Under an oven chamber at 250 °C hangs insulation in two equal layers, and each must come out on site through a floor opening 820 mm wide and 620 deep, although the area to cover is 776 deep; wanted is the front section of a layer, 300 a year. From the centre of the middle hoop, a flange bounds it 370 in front and base tubes 414 to each side; one front hoop, 210 ahead, carries two chamber feet 40 wide that reach from 300 to 452 on each side. It is pierced by 14 mm sleeves 105 and 315 ahead, 260 to the right, by hexagon posts 8 across flats and 50 long at 175 and 245 ahead, 239 to the right, and by 3 mm pins with 30 mm clips, 200 to each side on both hoops and one at the centre. In each sleeve stand two 2 mm heater pins, one 8 behind the other, which stay when it is drawn off and end 9 below the lower layer. A cross tube of the base runs under the front edge, from 348.5 to 373.5 ahead and 4.5 below the lower layer; the floor opening begins 255.5 ahead, but for a bay 680 wide that reaches 74 further.

A full layer would not go through the floor opening flat, so it is divided, and the question is where. I put the seam 8 mm behind the middle hoop's centre line. It then lies over the hoop and not over an open bay, and this board still takes the middle row of pins. Their clips reach 15 mm from the pin, so they also catch the rear section by 7 mm.

With its front edge 340 mm ahead of that centre line, the board is 348 mm deep. At 800 mm wide it passes the opening with 10 mm on each side, and the base tubes with 14.

The feet are fixed to the chamber, so the board has a notch in each side edge, 42 mm wide and 109 deep. While the chamber is off its base, it can be lifted straight up past them. The notch ends 9 mm beyond the foot, which keeps its 9 mm corner radii clear.

The front edge stops 30 mm short of the flange, so that the board comes out on site. Up to the flange it would lie 21.5 mm over the cross tube, and the feet in their notches allow only 1 mm of travel back. Now it comes straight down, 8.5 mm behind the tube. A strip of soft ceramic fibre, 30 mm wide and 55 high, lies on the tube and fills the rest beside both layers; it stays there when a board comes out.

The board's front corners come to rest on the base's caster seats, 29.5 mm below the lower layer. To leave the heater pins, a board must sink until its upper face is 34 mm below where the lower layer's was, so the front two still stand 4.5 mm deep in it. They measure 10 mm over both, and their 16 mm hole alone would allow only 3 mm of travel, but the board must go back 84.5 to reach the full width of the floor opening. A slot 10 mm wide therefore leads from that hole to the front edge. With its rear tipped down into the opening, the board clears all the other pins and slides back off these two. Any foil glued to the board is cut to match, and loose fibre fills the slot once the board is up.

The posts' 50 mm, shared by two layers, give 25 mm each. Ceramic fibre board is stiff enough to hang on a few pins. It is sawn, routed and drilled.

The part in FreeCAD (millimetres):

```python
"""Front bottom wrap. The origin lies under the centre of the middle hoop, on the board's upper face; x runs toward the back, y to the right, z down."""

import FreeCAD as App
import Part
from FreeCAD import Vector

SIDES = (-1, 1)
T = 1.5  # sheets that carry
BOX = 40
BEARER_X = 434  # from the chamber's middle
ROOM_D = 762
BACK_T = 4
BREAK_T = 8
FLANGE_T = 6
FLANGE_BACK = T + BREAK_T + FLANGE_T
LIP_DEEP = 20
MOUTH_Y = T + BREAK_T - LIP_DEEP
BACK_Y = MOUTH_Y + ROOM_D + BACK_T
HOOP_W = 100
HOOP_H = 55
WALL_Y = (FLANGE_BACK + BACK_Y) / 2
HOOP_PITCH = (BACK_Y - FLANGE_BACK + HOOP_W) / 4
HOOPS = [HOOP_PITCH * k for k in (-1, 0, 1)]
WALL_BAYS = [HOOP_PITCH * (k - 1.5) for k in range(4)]  # each is heated
FOOT_X = (300, BEARER_X + 18)
FOOT_Y = [WALL_Y + HOOPS[0], WALL_Y + HOOPS[-1]]
DECK_HEATER = (570, 3)  # length of a strip, its studs
LEAD_IN, LEAD_D = 25, 14  # a loose ceramic sleeve takes the two terminal pins through the insulation
LEAD_HOLE = LEAD_D + 2
PIN_HOLE = 4
POST_HOLE = 12
POST_X = 35
POST_OFF = 21
BOARD_T = 25  # one board lies in each bay and two over bays and hoops
BOTTOM_W = 800
BOTTOM_SEAM = 8
FRONT_GAP = 30  # up to the flange, filled with soft fibre: the board comes down behind the base's cross tube
PIN_SLOT = 10  # lets the board slide back off the front heater pins
DECK_PIN_SPAN = 200


def holes(d, spots, depth):
    return [Part.makeCylinder(d / 2, depth, Vector(x, y, 0)) for x, y in spots]


def posts(heater, rows=(0,)):
    """Where the posts of the terminal brackets stand, on hoops or ribs in these rows."""
    return [(x + s * POST_X, lead(heater) - POST_OFF) for x in rows for s in SIDES]


def lead(heater):
    return heater[0] / 2 - LEAD_IN


def pin_grid(rows, span):
    """Two pins on each outer hoop or rib, three on the middle one."""
    return [(x, k * span) for x in rows for k in (-1, 0, 1) if k or not x]


DECK_PINS = pin_grid(HOOPS, DECK_PIN_SPAN)
DECK_LEADS = [(x, lead(DECK_HEATER)) for x in WALL_BAYS]
DECK_SPOTS = DECK_LEADS, DECK_PINS, posts(DECK_HEATER, HOOPS[::2])
FOOT_SLOT = (BOX + 2, FOOT_X[1] - FOOT_X[0] + 18, 9)
FRONT_FOOT_SLOTS = [(FOOT_Y[0] - WALL_Y, s * sum(FOOT_X) / 2) for s in SIDES]
WRAP_X = (FLANGE_BACK - WALL_Y, BACK_Y + HOOP_H - WALL_Y)  # x runs toward the back
FRONT_HALF = ((WRAP_X[0] + FRONT_GAP, BOTTOM_SEAM), FRONT_FOOT_SLOTS)


def windows(size, spots, t):
    w, h, r = size
    slots = []
    for x, y in spots:
        slot = Part.makeBox(w, h, t, Vector(x - w / 2, y - h / 2, 0))
        corners = [e for e in slot.Edges if e.BoundBox.ZLength > t / 2]
        slots.append(slot.makeFillet(r, corners))
    return slots


def layer(x, y, t, spots):
    """A board over a wall's hoops."""
    board = Part.makeBox(x[1] - x[0], y, t, Vector(x[0], -y / 2, 0))
    for d, starts in zip((LEAD_HOLE, PIN_HOLE, POST_HOLE), spots):
        board = board.cut(holes(d, starts, t))
    return board


def pin_slot(front, t):
    """From the front heater pins' hole to the front edge."""
    x, y = DECK_LEADS[0]
    return Part.makeBox(x - front, PIN_SLOT, t, Vector(front, y - PIN_SLOT / 2, 0))


def make_bottom_layer(x, slots, t):
    sheet = layer(x, BOTTOM_W, t, DECK_SPOTS)
    return sheet.cut([*windows(FOOT_SLOT, slots, t), pin_slot(x[0], t)])


result = make_bottom_layer(*FRONT_HALF, BOARD_T)
Part.show(result)
```
